To join one insulated copper wire to a circuit board without stripping or solder, 8,000,000 of these terminals are needed a year, eight to a jack. Take the board's rear face, on the terminal's axis, as datum. The board is 1.6 mm thick with a 1.0 mm plated hole. A plastic pocket, 2.2 x 0.5 mm, surrounds the terminal from 4.4 to 5.7 above the board and must hold it; neighbours stand at 2.9 pitch. The wire, with a conductor of 0.40 to 0.57 mm, is pushed straight toward the board with up to 25 N and comes to rest with its centre about 7.2 up. It carries 0.3 A indoors.

A flat fork does all of this as a plain blank: 0.4 mm phosphor bronze, stamped in a progressive die and tinned afterwards.

The slot is 0.33 mm wide, narrower than the thinnest conductor, so the tines cut the insulation and then press on the copper. It is also about as narrow as a punch can stand in this thickness. A V mouth, 1.5 mm wide and 0.9 mm deep, centres the wire, and the slot runs on to 5.8 mm above the board, well below the wire's resting place. Thick conductors will open the tines for good, so a reused fork should not go back to thinner wire.

Flat shoulders, 2.1 mm across with rounded corners, stand on the board and take the 25 N, so that the joint in the hole does not. Plain 0.15 mm radii between tail and shoulders would reach 0.62 mm from the axis, past the hole's edge at 0.50, and land on its rim with the shoulders still at least 0.06 mm up. So a round-topped nick 0.3 mm wide and 0.2 mm deep is cut up into the shoulder on each side of the tail, from 0.40 to 0.70 mm off the axis, and its radius lies clear of the board. It is so shallow that the punch needs only a stub there, which stands where a blade of that width would not. The 0.2 mm of flat left on each side bears the 25 N at about 160 MPa; glass-epoxy board stands some 400. The tail is an eye of the needle: 1.1 mm wide, split by a 0.4 mm slot, and squeezed into the 1.0 mm hole. Rounded barbs, about 0.14 mm high on each edge, hold the fork in its pocket.

The part in CadQuery (millimetres):

```python
"""IDC. Origin: the middle of the shoulder that stands on the board."""

import cadquery as cq

PLAY = 0.1
EDGE_R = 0.3
SPUR_H, SPUR_L = 0.15, (0.2, 0.6)  # barbs that hold the fork in its pocket
BOARD_Y = 11.2
BOARD_T = 1.6
TAIL_OUT = 0.6
BOARD_BACK = BOARD_Y + BOARD_T
PLATE_Y = (17.2, 18.5)
IDC_W = 2.1
IDC_T = 0.4
IDC_L = 9.2
IDC_R = 0.15
IDC_SLOT, IDC_SLOT_L, IDC_MOUTH_L, WIRE_GAP = 0.33, 3.4, 0.9, 1.5
NEEDLE_W = (0.5, 1.1, 0.85)
NEEDLE_EYE = 0.4
NEEDLE_Y = (-1.25, -0.45)
NICK_X, NICK_W, NICK_H = 0.55, 0.3, 0.2  # beside the tail, so that the shoulders clear the hole's rim and seat


def spur(x, y):
    """Barb on a stamping's edge at x, from y on; it is pressed in toward +y."""
    return [(x, y), (x + SPUR_H, y + SPUR_L[0]), (x, y + sum(SPUR_L))]


def idc_outline():
    """Right half of a fork, from the tail's tip to the floor of the slot."""
    tip, eye, neck = [w / 2 for w in NEEDLE_W]
    return [(tip, -BOARD_T - TAIL_OUT), *[(eye, y) for y in NEEDLE_Y], (neck, 0), (IDC_W / 2, 0), *spur(IDC_W / 2, PLATE_Y[0] + EDGE_R - BOARD_BACK),
            (IDC_W / 2, IDC_L), (WIRE_GAP / 2, IDC_L), (IDC_SLOT / 2, IDC_L - IDC_MOUTH_L), (IDC_SLOT / 2, IDC_L - IDC_SLOT_L)]


fork = (
    cq.Workplane("XY", origin=(0, 0, -IDC_T / 2))
    .polyline([*idc_outline(), *[(-x, y) for x, y in reversed(idc_outline())]])
    .close()
    .extrude(IDC_T)
    .edges("|Z")
    .filter(lambda e: -PLAY < e.Center().y < IDC_L - IDC_MOUTH_L - PLAY)
    .filter(lambda e: abs(abs(e.Center().x) - NEEDLE_W[2] / 2) > PLAY)  # the nicks take the neck's corners
    .fillet(IDC_R)
)

needle_eye = (
    cq.Workplane("XY", origin=(0, sum(NEEDLE_Y) / 2, -IDC_T))
    .slot2D(NEEDLE_Y[1] - NEEDLE_Y[0] + NEEDLE_EYE, NEEDLE_EYE, 90)
    .extrude(2 * IDC_T)
)

nicks = (
    cq.Workplane("XY", origin=(0, (NICK_H - NICK_W / 2) / 2, -IDC_T))
    .pushPoints([(-NICK_X, 0), (NICK_X, 0)])
    .slot2D(NICK_H + NICK_W / 2, NICK_W, 90)
    .extrude(2 * IDC_T)
)

result = fork.cut(needle_eye).cut(nicks)
```
